We need a cover for the open rear end of the two biggest joint housings on a kitchen robot arm. It keeps out water to IP65, and fitters remove it to reach the wiring.

Take the end face of the housing's spigot as datum. The spigot is 131.9 mm across and stands 7.6 mm above a shoulder 138 mm across. Its O-ring groove is 4 mm wide, centred 3.5 mm below the datum, with a floor diameter of 128 mm, for 3 mm cord. Four M3 threads open in the end face on a 122 mm circle, the first at 45°. Inside a 100 mm circle, wires may spring up 3 mm above the datum.

The outside should run on flush from the housing, with no screw head standing proud. Expect kitchen cleaners, and 70 °C inside. Quantity: 1,000 a year.

The cap must seal on a round spigot, come off often and look like part of the housing. At 1,000 a year a simple two-plate mould is worth having, so I mould it in PC-ABS, with 2.7 mm walls and 2° of draft.

With that draft the bore is about 132.4 mm across at the cord, which leaves 2.2 mm of room and squeezes the 3 mm ring by 0.8. Near the spigot's end only 0.1 mm of play is left all round, and that centres the cap.

The cap stands on four screw bosses, not on its rim. The rim stays 0.6 mm off the shoulder, so a gate mark there can't hold the cap up. The bosses blend into wall and top, and pockets sink the M3 heads below the surface. The screw holes lie inside the O-ring, so a nylon washer under each head, 7 mm across and 0.5 mm thick, seals its hole. A 2 mm lead-in guides the rim over the O-ring, and two 8 mm notches let a fitter pry the cap off.

The part in FreeCAD (millimetres):

```python
"""Large cap. Its rim lies on z = 0, and its top faces +z; the brief's datum, the spigot's end face, is at z = 7."""

import math
import FreeCAD as App
import Part
from FreeCAD import Vector

CLEAR = {3: 3.4, 4: 4.5, 5: 5.5, 6: 6.6, 8: 9}
CAP_WALL = 2.7
CAP_SPIGOT = 7
CAP_DRAFT = 2
CAP_INSET = 8
CAP_LEAD, CAP_LEAD_L, NOTCH_W, NOTCH_H = 0.9, 2, 8, 1.2  # the rim's lead-in for the O-ring, and its two pry notches
CAP_SCREW = 3
CAP_BOSS = 11.4
CAP_POCKET = 7.4
CAP_COVE, CAP_STEP, SPIGOT_EDGE = CAP_WALL / 2, 0.1, 0.6  # round a boss; more wall above the spigot; the spigot's chamfer and the cove over it

# J1 and J2
d, rear_d, neck, back, cap_round, cap_screws = 140, 138, 92, 88, 6, 4
r, rear_r = d / 2, rear_d / 2
z_cap = neck + r + 4
cap_h = neck + back - z_cap

ORIGIN = Vector(0, 0, 0)
UP = Vector(0, 0, 1)


def circle_of(count, shape):
    """Copies of a shape round the z axis, the first one half a step from +x."""
    return [shape.rotated(ORIGIN, UP, 180 / count + 360 * n / count) for n in range(count)]


def drafted_dome(r, h, edge):
    draft = math.radians(CAP_DRAFT)
    middle = (math.pi / 2 + draft) / 2
    top_r = r - h * math.tan(draft) - edge / math.tan(middle)

    def on_round(angle):
        return Vector(top_r + edge * math.cos(angle), 0, h - edge + edge * math.sin(angle))

    wall_end, round_end = on_round(draft), Vector(top_r, 0, h)
    outline = Part.Wire([
        Part.LineSegment(ORIGIN, Vector(r, 0, 0)).toShape(),
        Part.LineSegment(Vector(r, 0, 0), wall_end).toShape(),
        Part.Arc(wall_end, on_round(middle), round_end).toShape(),
        Part.LineSegment(round_end, Vector(0, 0, h)).toShape(),
        Part.LineSegment(Vector(0, 0, h), ORIGIN).toShape(),
    ])
    return Part.Face(outline).revolve(ORIGIN, UP, 360)


def cap_dome(inset):
    """The cap's outside, or with an inset the room under it; its rim lies on z = 0."""
    return drafted_dome(rear_r - inset, cap_h - inset, cap_round - inset)


def trapezoid_bar(start, across, w, top_w, h, along):
    """A bar with a trapezoid section that stands on z = start.z."""
    points = [
        start - across * (w / 2),
        start + across * (w / 2),
        start + across * (top_w / 2) + UP * h,
        start - across * (top_w / 2) + UP * h,
    ]
    return Part.Face(Part.makePolygon(points + points[:1])).extrude(along)


def screw_boss():
    """A boss on +x, 1 degree wider towards the top, that runs out through the wall."""
    centre = Vector(rear_r - CAP_INSET, 0, 0)
    foot_r = CAP_BOSS / 2
    top_r = foot_r + cap_h * math.tan(math.radians(1))
    nose = Part.makeCone(foot_r, top_r, cap_h, centre, UP, 180).rotated(centre, UP, 90)
    body = trapezoid_bar(centre, Vector(0, 1, 0), 2 * foot_r, 2 * top_r, cap_h, Vector(2 * CAP_INSET, 0, 0))
    return nose.fuse(body)


def cap_room():
    """The room under the cap with the rim's lead-in and notches, less the screw bosses, which blend into wall and top."""
    mouth = rear_r - CAP_WALL + CAP_LEAD
    notch_top_w = NOTCH_W - 2 * NOTCH_H * math.tan(math.radians(10))
    notches = trapezoid_bar(
        Vector(0, -rear_r - 1, 0), Vector(1, 0, 0), NOTCH_W, notch_top_w, NOTCH_H, Vector(0, rear_d + 2, 0)
    )

    # the dome's seam is turned into a boss, which removes it
    room = cap_dome(CAP_WALL + CAP_STEP).rotated(ORIGIN, UP, 180 / cap_screws)
    room = room.cut(circle_of(cap_screws, screw_boss()))
    top = cap_h - CAP_WALL - CAP_STEP
    boss_edges = [e for e in room.Edges if e.BoundBox.ZMin > top - 0.01 and e.Length < 2 * CAP_BOSS]
    room = room.makeFillet(CAP_COVE, boss_edges)

    spigot = drafted_dome(rear_r - CAP_WALL, CAP_SPIGOT, SPIGOT_EDGE)
    lead_in = Part.makeCone(mouth, mouth - 2 * CAP_LEAD, 2 * CAP_LEAD_L)
    return room.fuse([spigot, lead_in, notches])


seat = Vector(rear_r - CAP_INSET, 0, CAP_SPIGOT + CAP_WALL)
pocket = Part.makeCone(CAP_POCKET / 2, CAP_POCKET / 2 + 0.4, cap_h, seat)
screw_hole = Part.makeCylinder(CLEAR[CAP_SCREW] / 2, seat.z + 1, Vector(seat.x, 0, 0))

cap = cap_dome(0).cut(cap_room())
cap = cap.cut(circle_of(cap_screws, pocket))
cap = cap.cut(circle_of(cap_screws, screw_hole))

result = cap.removeSplitter()
Part.show(result)
```
